Design the disc that carries three swinging blades under a mower's cutting motor. It is clamped on a hub's 18 mm thread between a 34 mm shoulder above and a nut 24 mm across flats below, and a 3 mm pin in the hub, 13 mm from the axis, drives it; each blade is 51 mm long and 18 wide, weighs 4.8 g, hangs under the disc on an M5 screw 9 mm from its end, and must sweep a 233 mm circle, yet fold back out of harm when it strikes a stone. The speed is 3,000 rpm with up to 0.27 N m, and the disc must come to rest within 2 s of a stop, in wet grass; 2,500 are needed a year.

The blades' length sets the pivots: 116.5 − 42 = 74.5 mm from the axis. A blade folded back square has its far corner at 93.5 mm, so a 190 mm disc covers it completely.

Acetal is tough, does not rust and springs back from knocks. It is also light: the disc weighs about 0.2 kg, roughly half of the same disc in aluminium, so there is less to brake within 2 s.

It is strong enough at 5 mm. Each blade pulls with 0.0048 × 0.091 × 314² = 43 N, which is 2 MPa on the side of its hole. The disc's own spin adds about 1 MPa.

Being flat, it is laser-cut in one pass: outline, 18.2 mm bore, three 5.2 mm holes and a 3.5 mm notch from the bore for the drive pin. The notch lies opposite one of the holes.

CAD program (CadQuery, mm):

```python
"""Blade disc."""

import cadquery as cq

CUT_D = 233
BLADE = (51, 18, 0.8)
BLADE_EYE = 9
BLADE_R = CUT_D / 2 - BLADE[0] + BLADE_EYE
DISC_D = 190
DISC_T = 5
DISC_PIN_R = 13


def make_blade_disc():
    return (
        cq.Workplane("XY")
        .circle(DISC_D / 2)
        .circle(9.1)
        .extrude(DISC_T)
        .faces(">Z")
        .workplane(origin=(0, 0, DISC_T))
        .pushPoints([(0, -DISC_PIN_R / 2)])
        .slot2D(DISC_PIN_R + 3.5, 3.5, 90)
        .cutThruAll()
        .polarArray(BLADE_R, 90, 360, 3)
        .hole(5.2)
    )


result = make_blade_disc()
```
